Three of a spraying drone's six rotors turn clockwise seen from above, each with two of these blades, so 18,000 are needed a year. A blade swings on a 12 mm sleeve 46 mm from the shaft, between two 20 mm washers that lie 10 mm apart, and when folded it comes to rest at 95° against a block 15 mm wide whose end is 29.3 mm from the shaft; the next rotor's shaft is 927 mm away and has a propeller of the same size. One blade must lift 41 N in hover and 108 N at full thrust, near 4,000 rpm, on a motor that gives the pair 4.8 N m continuously and 9.7 N m at peak, in sun, rain and pesticide.

A large, slow blade needs the least power for its lift, so I use most of the room: the tip is at 431.5 mm from the shaft, which leaves 64 mm to the neighbour's tip. The pitch is 279 mm. The chord is widest, 66 mm or 63 seen from above, at 135 mm radius and tapers outward, which keeps mass and pull down.

Glass-filled nylon is moulded through a gate at the root, so the fibres run along the blade with the pull. Carbon laid by hand would be lighter but too slow at this volume.

I estimate a pull of 2.6 kN at 4,000 rpm. The root is 32 mm wide and 6.4 thick, with a boss 19 mm across and 10 thick round the hole. That leaves about 152 mm² beside the hole, so 17 MPa on average.

The hole is reamed to 12.1 mm so the blade turns on its sleeve without binding. The root's straight flanks meet the block when it folds.

The part in CadQuery (millimetres):

```python
"""Blade CW."""

import math
import cadquery as cq

BLADE_PIVOT = 46
ROOT_R = 16
SHANK_T = 6.4
ROOT_BOSS, ROOT_T = 19, 10  # round the blade's pivot hole
PIVOT_D = 12
PIVOT_PLAY = 0.1
PROP_PITCH, BLADE_CAMBER = 279, 0.06  # 34 x 11 inch
BLADE_ROWS = [(59, 14.5, 14.5, 6), (68, 14.5, 16, 6.1), (78, 15.5, 22, 6.2), (90, 17, 32, 6.2), (110, 18.5, 41, 5.8), (135, 18.5, 44.5, 5.2), (165, 17.5, 44, 4.8),
              (200, 16, 41.5, 4.4), (250, 13.5, 37, 3.8), (300, 11, 32.5, 3.3), (350, 9, 27.5, 2.8), (395, 7, 23, 2.3), (434, 5, 19, 1.8)]
BLADE_TIP, TIP_ROUND, BLADE_EDGE, BLADE_SECTIONS = 431.5, 7, 0.9, 26


def blade_rows():
    """Rows at even steps, so that the loft runs fair."""
    first, last = BLADE_ROWS[0][0], BLADE_ROWS[-1][0]
    for i in range(BLADE_SECTIONS):
        radius = first + (last - first) * i / (BLADE_SECTIONS - 1)
        a, b = next(pair for pair in zip(BLADE_ROWS, BLADE_ROWS[1:]) if radius <= pair[1][0])
        yield [u + (v - u) * (radius - a[0]) / (b[0] - a[0]) for u, v in zip(a, b)]


def blade_chord(row):
    """Place along the blade, and the leading and trailing edge as (y, z); the twist runs out at the root."""
    radius, lead, trail, _ = row
    run_in = min(1.0, (radius - BLADE_ROWS[0][0]) / 55)
    slope = PROP_PITCH / (2 * math.pi * max(radius, 125)) * run_in * (2 - run_in)
    return radius - BLADE_PIVOT, (lead, lead * slope), (-trail, -trail * slope)


def shank_share(row):
    """1 at the root, 0 where the aerofoil is complete."""
    return max(0.0, 1 - (row[0] - BLADE_ROWS[0][0]) / 40)


def blade_camber(row):
    return BLADE_CAMBER * (row[1] + row[2]) * (1 - shank_share(row))


def blade_section(row):
    x, lead, trail = blade_chord(row)
    root, camber, half = shank_share(row), blade_camber(row), (row[3] - BLADE_EDGE) / 2
    shape = [(0, 0, 0), (0.04, 0.5, 0.55), (0.14, 0.85, 0.88), (0.32, 1, 1), (0.55, 0.85, 1), (0.8, 0.45, 0.88), (0.94, 0.15, 0.6), (1, 0, 0)]  # chord, aerofoil, shank
    skins = [[cq.Vector(x, lead[0] + t * (trail[0] - lead[0]), lead[1] + t * (trail[1] - lead[1]) + 4 * camber * t * (1 - t) + side * (BLADE_EDGE / 2 + half * (foil + root * (shank - foil))))
              for t, foil, shank in shape] for side in (1, -1)]
    steps = [t for t, _, _ in shape]
    return cq.Wire.assembleEdges([cq.Edge.makeSpline(skins[0], parameters=steps), cq.Edge.makeLine(skins[0][-1], skins[1][-1]),
                                  cq.Edge.makeSpline(skins[1], parameters=steps), cq.Edge.makeLine(skins[1][0], skins[0][0])])


def blade_moulding():
    """Pivot along z, the blade along +x, its leading edge toward +y."""
    flank = [(0, ROOT_R), (10, ROOT_R), (ROOT_R + 1, BLADE_ROWS[0][1] + 0.8)]  # meets the hub's block when the blade is folded
    root = (
        cq.Workplane("XY")
        .polyline(flank + [(x, -y) for x, y in reversed(flank)])
        .threePointArc((-ROOT_R, 0), (0, ROOT_R))
        .close()
        .extrude(SHANK_T / 2, taper=1)
        .mirror("XY", union=True)
    )
    boss = (
        cq.Workplane("XZ")
        .polyline([(0, -ROOT_T / 2), (ROOT_BOSS / 2, -ROOT_T / 2), (ROOT_BOSS / 2 + 0.1, 0), (ROOT_BOSS / 2, ROOT_T / 2), (0, ROOT_T / 2)])
        .close()
        .revolve(360, (0, 0, 0), (0, 1, 0))
    )
    end, (_, lead, trail, _) = BLADE_TIP - BLADE_PIVOT, BLADE_ROWS[-1]
    rounded = (
        cq.Workplane("XY", origin=(end - 30, -trail - 1.5, -10))
        .box(30, lead + trail + 2.5, 20, centered=False)
        .edges("|Z")
        .fillet(TIP_ROUND)
    )
    tip = (
        cq.Workplane("XY", origin=(end - TIP_ROUND, -trail - 5, -10))
        .box(TIP_ROUND + 10, lead + trail + 10, 20, centered=False)
        .cut(rounded)
    )
    blade = cq.Workplane(obj=cq.Solid.makeLoft([blade_section(row) for row in blade_rows()]))
    return blade.cut(tip).union(root).union(boss)


def make_blade_ccw():
    """At 4000 rpm it pulls with 2.6 kN: 17 MPa across the eye, 55 at the edge of its reamed hole, 42 in the shank as it flaps."""
    return blade_moulding().cut(cq.Workplane("XY").cylinder(2 * ROOT_T, (PIVOT_D + PIVOT_PLAY) / 2))


result = make_blade_ccw().mirror("XZ")
```
